We need the body of a ball screw axis, 715 mm between its end caps, 4,000 a year. Datum: underside z = 0, middle plane y = 0.

- Guide rail, 12 wide and 670 long, seated at z 6, starting 15 from the far end; 27 M3 screws every 25, the first 10 from the rail's end. It must lie true, since it aligns everything.
- Moving inside: a carriage 27 wide up to z 19; slide and nut, 31 wide from z 17, 34 from z 21 to 30, 26 at z 39.
- A neck 15 wide leaves through the top. A steel strip, 25 x 0.1, covers that opening at z 44.5, held by magnet strips 2.6 x 1.5 at y ±10.9.
- Each cap: 3 mm pins at y ±15.5, z 4, pressed 6 deep; M4 screws at y ±18.5, z 11.5 and 39.5.
- Side clamps: 45 across, grooves z 4.2 to 8, 2 deep.
- Position switches: a groove in each side, z 22 to 26.5, 2 deep, level with the slide's magnets at z 24.25.
- The table passes at z 45.7. Within y ±12.6 its strip deflectors reach down to z 44.9.

Loads: 600 N down, or 300 N sideways at z 54.

Every feature but the end holes and rail threads runs the full length, so I extrude 6063-T6 and saw it. The slot is 16.4 wide, 0.7 clear of the neck on each side. Inside, the walls stand 29 apart beside the carriage and widen to 37 above it for slide and nut.

An extruded floor is not true enough for the rail. The bed therefore carries 0.3 of stock and is milled to z 6 together with a datum edge at +y. The bed is 0.2 wider than the rail on the other side, so the rail can be pushed against that edge. Six millimetres of floor remain for the M3 threads. The pin holes are reamed to 2.98 from the same edge, so the caps follow the rail.

The M4 holes are extruded as channels, open toward the inside, and only need tapping, 16 deep. The strip's lands lie 0.5 below the top, with 0.4 of room at each edge of the strip.

CAD program (CadQuery, mm):

```python
"""Profile."""

from math import radians, tan
import cadquery as cq

STROKE = 600
WIDTH, AXIS_Z = 45, 28.5
FAR_T = 7
PROFILE_L = STROKE + 115
REAM_ROOM, PIN_LEAD = 0.5, 0.3  # drilled depth under a reamer; chamfer at pin holes
TAP_DRILL = {2: 1.6, 2.5: 2.05, 3: 2.5, 4: 3.3}
CORNER_R, EDGE_R = 2, 0.4
CLAMP_GROOVE, SWITCH_GROOVE, GROOVE_DEPTH = (4.2, 8), (22, 26.5), 2  # the lower one takes the side clamps, the upper one the position switches
TOP_GROOVE = (15.4, 18.6)
LAND_Z, LAND_HALF = 44.5, 12.9
SLOT_HALF, LIP_Z = 8.2, 40.5
FLOOR_Z, NARROW_HALF, WIDE_HALF = 8, 14.5, 18.5
WIDE_Z = (19, 34.8)
MAGNET_Y, MAGNET_W, MAGNET_T = 10.9, 2.6, 1.5
CAP_SCREW_Y, CAP_SCREW_Z, CAP_THREAD = 18.5, (11.5, 39.5), 16
CAP_SCREWS = [(s * CAP_SCREW_Y, z - AXIS_Z) for z in CAP_SCREW_Z for s in (-1, 1)]
BED_STOCK, BED_PLAY = 0.3, 0.2
CAP_PIN_Y, CAP_PIN_Z = 15.5, 4
CAP_PINS = [(s * CAP_PIN_Y, CAP_PIN_Z - AXIS_Z) for s in (-1, 1)]
RAIL_W = 12
RAIL_Z = 6
RAIL_PITCH = 25
RAIL_HOLES = 27
RAIL_X = 22
RAIL_END = 10
RAIL_SCREWS = [RAIL_END + k * RAIL_PITCH for k in range(RAIL_HOLES)]
PIN_D = 3
PIN_IN = 6
PIN_TIGHT = PIN_D - 0.02


def slope(degrees):
    return tan(radians(degrees))


def outline(points):
    """A polygon; a third number rounds that corner."""
    sketch = cq.Sketch().polygon([p[:2] for p in [*points, points[0]]]).reset()
    for radius in sorted({p[2] for p in points if len(p) > 2}):
        corners = [cq.Vector(*p[:2]) for p in points if p[2:] == (radius,)]
        sketch = (
            sketch.vertices()
            .filter(lambda v: any((v.Center() - c).Length < 1e-6 for c in corners))
            .fillet(radius)
            .reset()
        )
    return sketch


def mirrored(half):
    """The whole outline from the half at positive x."""
    return [*half, *[(-p[0], *p[1:]) for p in reversed(half) if p[0]]]


def pin_hole(d, depth):
    """A blind reamed hole with its lead-in, along +x from the origin."""
    root = round(d - 0.2, 1) / 2
    return (
        cq.Workplane("XY")
        .polyline([
            (0, 0), (0, d / 2 + PIN_LEAD), (PIN_LEAD, d / 2), (depth, d / 2),
            (depth, root), (depth + REAM_ROOM, root), (depth + REAM_ROOM, 0)])
        .close()
        .revolve(360, (0, 0), (1, 0))
    )


def profile_section():
    """As extruded, with stock in the rail's bed."""
    half, r, bed = WIDTH / 2, EDGE_R, RAIL_W / 2 - BED_STOCK
    root = half - GROOVE_DEPTH
    left, right = MAGNET_Y - MAGNET_W / 2 - 0.1, MAGNET_Y + MAGNET_W / 2 + 0.1
    ramp = WIDE_HALF - NARROW_HALF
    points = [
        (half, 0, CORNER_R),
        (half, CLAMP_GROOVE[0], r), (root, CLAMP_GROOVE[0], r), (root, CLAMP_GROOVE[1] - 1, r), (half, CLAMP_GROOVE[1], r),
        (half, SWITCH_GROOVE[0], r), (root, SWITCH_GROOVE[0] + 0.6, r), (root, SWITCH_GROOVE[1] - 2, r), (half, SWITCH_GROOVE[1], r),
        (half, WIDTH, CORNER_R),
        (TOP_GROOVE[1], WIDTH, r), (TOP_GROOVE[1] - 0.4, WIDTH - 1.8, r), (TOP_GROOVE[0] + 0.4, WIDTH - 1.8, r), (TOP_GROOVE[0], WIDTH, r),
        (LAND_HALF + 0.3, WIDTH), (LAND_HALF, LAND_Z),
        (right, LAND_Z), (right, LAND_Z - MAGNET_T), (left, LAND_Z - MAGNET_T), (left, LAND_Z),
        (SLOT_HALF, LAND_Z, r), (SLOT_HALF, LIP_Z, r), (NARROW_HALF, LIP_Z, r),
        (NARROW_HALF, WIDE_Z[1] + ramp), (WIDE_HALF, WIDE_Z[1], 1), (WIDE_HALF, WIDE_Z[0], 1), (NARROW_HALF, WIDE_Z[0] - ramp, 1),
        (NARROW_HALF, FLOOR_Z, r), (RAIL_W / 2 + 0.5, FLOOR_Z), (bed, FLOOR_Z - 0.5 - BED_STOCK), (bed, RAIL_Z + BED_STOCK)]
    # Screw channels, open over 60 degrees toward the inside
    channels = [
        cq.Location((side * CAP_SCREW_Y, z, 0), (0, 0, 90 + side * (90 + tilt)))
        for side in (-1, 1)
        for z, tilt in zip(CAP_SCREW_Z, (0, 45))
    ]
    return (
        outline(mirrored(points))
        .push(channels)
        .circle(TAP_DRILL[4] / 2, mode="s")
        .polygon([(0, 0), (4.3, -4.3 * slope(30)), (4.3, 4.3 * slope(30)), (0, 0)], mode="s")
        .reset()
    )


profile = cq.Workplane("YZ").placeSketch(profile_section()).extrude(PROFILE_L)
rail_bed = (
    cq.Workplane("YZ")
    .center(-BED_PLAY / 2, (RAIL_Z + FLOOR_Z) / 2)
    .rect(RAIL_W + BED_PLAY, FLOOR_Z - RAIL_Z)
    .extrude(PROFILE_L)
)
profile = profile.cut(rail_bed)

end_holes = [
    cq.Workplane("YZ", origin=(0, 0, AXIS_Z)).pushPoints(CAP_SCREWS).circle(4 / 2).extrude(CAP_THREAD),
    *[pin_hole(PIN_TIGHT, PIN_IN + 0.3).translate((0, y, z + AXIS_Z)) for y, z in CAP_PINS],
]
for holes in end_holes:
    profile = profile.cut(holes).cut(holes.mirror("YZ", (PROFILE_L / 2, 0, 0)))

rail_holes = (
    cq.Workplane("XY")
    .pushPoints([(RAIL_X - FAR_T + x, 0) for x in RAIL_SCREWS])
    .circle(3 / 2)
    .extrude(RAIL_Z)
)
profile = profile.cut(rail_holes)

result = profile
```
